Design the fixed mount that ties a servo's body to a robot's frame. Measure from the centre of the mount's hole circle, which lies on the body's middle line.

- Body: 40.5 mm high and 20 wide. It ends 10.5 mm from the datum, towards the frame.
- Screw pilots in the plastic body, for 2.2 mm countersunk tapping screws: two on top, 7 mm to either side; two underneath, 7 mm ahead and behind
- Output axis: 19.5 mm from the datum, away from the frame. Fixed bosses of Ø13 surround it. Discs of Ø20 turn on it, 4.1 mm above the body and 2.5 mm below. The lower disc can float 0.3 mm up or down.
- Swinging U: 20 mm wide, screwed to the discs' outer faces. It swings 135° to either side of pointing straight away from the frame, with its web's inner face 25.5 mm from the output axis.
- Frame: four 3 mm holes in a 9.9 mm square round a 6 mm hole, square to the body's length
- Reaction: 2.75 N m about the output axis's direction
- Outdoors; 50,000 a year

The body is gripped from above and below, so the mount is a U with 40.5 mm between its arms, stamped from 5052-H32 and anodised.

**Thickness.** Below the body a disc turns 2.5 mm away, and the arm reaches 0.5 mm in over its edge. Sheet of 2 mm leaves 0.5 mm between them, and 0.2 mm when the disc floats up.

**Length.** The arms end 10 mm past the datum, 3 mm short of the bosses. The web's outer face is at 17 mm. Its inner face then stands 4.5 mm behind the body, so the 2 mm inside bends stay clear of the body's end.

**Holes.** Both arms carry the full circle of four 2.4 mm holes round a 6.5 mm one. Only the two that take screws in each arm are sunk, to Ø4.1, so the heads lie flush, clear of the moving parts. Shared by four screws, the reaction is 98 N each.

The upper arm has a round end, the lower a square one with 1 mm corners. Both are 20 mm wide, like the body, so at full swing the U's web passes 1 mm beside them.

The part in build123d (millimetres):

```python
"""Short bracket."""

from math import cos, radians
from build123d import *

BOTTOM_H, MIDDLE_H, TOP_H = 11.5, 16.5, 12.5
CASE_H = BOTTOM_H + MIDDLE_H + TOP_H
HOLE_CIRCLE = 14
SHEET, BRACKET_W = 2, 20
BEND_R = 2
SHORT_REACH = 36.5
SHORT_ARM_X = -19.5  # the output axis, from the hole circles' middle at x = 0; SHORT_REACH runs from that axis to the web's outer face
SHORT_H = CASE_H + 2 * SHEET
ARM_END_R = 1
WEB_BORE_D, WEB_HOLE_D, ARM_BORE_D = 6, 3, 6.5
SHORT_WEB_ROWS = 2
WEB_PITCH = HOLE_CIRCLE * cos(radians(45))
SHORT_HOLE_D = 2.4
SHORT_SINK_D = 4.1
UP = (Align.CENTER, Align.CENTER, Align.MIN)
DOWN = (Align.CENTER, Align.CENTER, Align.MAX)


def level(z):
    return Plane.XY.offset(z)


def u_bracket(height, reach, hole_d, rows, square_below=False):
    """Arms about the z axis, web at x = reach, middle at z = 0. Arms and web have hole circles of one size."""
    half_w, back = BRACKET_W / 2, -BRACKET_W / 2
    with BuildPart() as bracket:
        with BuildSketch(Plane.XZ) as side:
            with Locations((back, 0)):
                Rectangle(reach - back, height, align=(Align.MIN, Align.CENTER))
                Rectangle(reach - back - SHEET, height - 2 * SHEET, align=(Align.MIN, Align.CENTER), mode=Mode.SUBTRACT)
            *_, inner, outer = side.vertices().group_by(Axis.X)
            fillet(outer, BEND_R + SHEET)
            fillet(side.vertices().filter_by_position(Axis.X, reach - SHEET - 0.01, reach - SHEET + 0.01), BEND_R)
        extrude(amount=half_w, both=True)
        with BuildSketch():  # round ends
            with Locations((back, 0)):
                Rectangle(half_w, BRACKET_W, align=(Align.MIN, Align.CENTER))
            Circle(half_w, mode=Mode.SUBTRACT)
        extrude(amount=height / 2, both=not square_below, mode=Mode.SUBTRACT)
        if square_below:
            fillet(bracket.edges().filter_by(Axis.Z).filter_by_position(Axis.Z, -height, 0).group_by(Axis.X)[0], ARM_END_R)
        Cylinder(ARM_BORE_D / 2, height, mode=Mode.SUBTRACT)
        with PolarLocations(HOLE_CIRCLE / 2, 4):
            Cylinder(hole_d / 2, height, mode=Mode.SUBTRACT)
        with BuildSketch(Plane.YZ.offset(reach)):
            Circle(WEB_BORE_D / 2)
            with GridLocations(WEB_PITCH, WEB_PITCH, 2, rows):
                Circle(WEB_HOLE_D / 2)
        extrude(amount=-SHEET, mode=Mode.SUBTRACT)
    return bracket.part


ALONG_ARM = [(i * HOLE_CIRCLE / 2, 0) for i in (-1, 1)]
ACROSS_ARM = [(0, j * HOLE_CIRCLE / 2) for j in (-1, 1)]
SHORT_ARM = SHORT_REACH + SHORT_ARM_X
bracket = u_bracket(SHORT_H, SHORT_ARM, SHORT_HOLE_D, SHORT_WEB_ROWS, square_below=True)
height = SHORT_H
sink_d = SHORT_SINK_D
upper = ACROSS_ARM
lower = ALONG_ARM

with BuildPart() as part:
    add(bracket)
    with Locations(level(height / 2)), Locations(*upper):
        Cone(0, sink_d / 2, sink_d / 2, align=DOWN, mode=Mode.SUBTRACT)
    with Locations(level(-height / 2)), Locations(*lower):
        Cone(sink_d / 2, 0, sink_d / 2, align=UP, mode=Mode.SUBTRACT)

result = part.part
```
